A servo reads its output angle from a sensor on the same axis. This small part turns the sensor's shaft with the output shaft, and any free play in it shows as position error.

All depths run from the mouth of a pocket in the steel output shaft, which opens downward. The first 2.6 mm of the pocket are 4.3 x 3.7 mm. It then narrows, and from 2.9 mm to its end at 3.9 mm it is 4.0 x 3.4 mm with 0.4 mm corner radii. The part must stay fast in there. The sensor's shaft is brass, 3 mm in diameter with two flats 1.8 mm apart, and reaches 2.0 mm into the pocket. It slides in blind from below and must be able to slide out again. A fixed post ends 0.3 mm outside the mouth.

Travel is up to 90 degrees each way, with only the sensor's friction as load. Grease, up to 60 °C; 50,000 a year.

No play on a shaft that must still slide means a spring grip, so I make a fork whose jaws close on the flats. Acetal is springy and slides well on brass, and it moulds easily at this size.

The head is 4.04 x 3.44 mm, 0.04 mm over the pocket's narrow end, and is pressed in there. The jaws are 2.6 mm long and lie in the wider part, with room to spread.

Each jaw carries a pad 0.6 mm long near its tip. The pads stand 1.7 mm apart, so the 1.8 mm flats push each out by 0.05 mm and it presses with an estimated 10 N. Behind the pads the gap is 2.0 mm, so only the pads touch. The tips open to 2.3 mm to catch the shaft, and 0.3 mm radii ease the roots.

Total length is 3.9 mm, flush with the pocket's mouth and clear of the post. How much grip is left after long warm service has to be tested.

The part in OpenSCAD (millimetres):

```openscad
// Drive key. A fork, lying flat, with the tips of its jaws at y = 0. They spring onto the flats of the potentiometer's shaft.

$fn = 96;
eps = 0.01;

INSIDE_R = 0.3;
LIP_LEAD = 0.3;
LEAD = 0.15;
KEY_W = 4;
KEY_T = 3.4;
KEY_H = 3.9;
KEY_R = 0.4;
KEY_PRESS = 0.04;
JAW_L = 2.6;
JAW_GAP = 2;
JAW_PAD_H = 0.6;
JAW_GRIP = 0.1;  // the pads stand so much closer than the flats of the shaft: each presses with about 10 N
POT_FLATS = 1.8;

side = (KEY_W + KEY_PRESS) / 2;
pad = (POT_FLATS - JAW_GRIP) / 2;
gap = JAW_GAP / 2;
pad_top = LIP_LEAD + JAW_PAD_H;

// The outer edges stand proud of the sides, which the bar trims.
module fork() {
    half = [
        [side - LEAD, KEY_H],
        [side + LEAD, KEY_H - 2 * LIP_LEAD],
        [side + LEAD, 0],
        [pad + LIP_LEAD, 0],
        [pad, LIP_LEAD],
        [pad, pad_top],
        [gap, pad_top + LIP_LEAD],
        for (a = [0 : 360 / $fn : 90])
            [gap - INSIDE_R + INSIDE_R * cos(a), JAW_L - INSIDE_R + INSIDE_R * sin(a)]
    ];
    polygon(concat(half, [for (i = [len(half) - 1 : -1 : 0]) [-half[i][0], half[i][1]]]));
}

module bar() {
    translate([0, KEY_H / 2, 0])
        rotate([90, 0, 0])
            linear_extrude(KEY_H + 2 * eps, center = true)
                offset(r = KEY_R)
                    square([KEY_W + KEY_PRESS - 2 * KEY_R, KEY_T + KEY_PRESS - 2 * KEY_R], center = true);
}

intersection() {
    linear_extrude(2 * KEY_T, center = true) fork();
    bar();
}
```
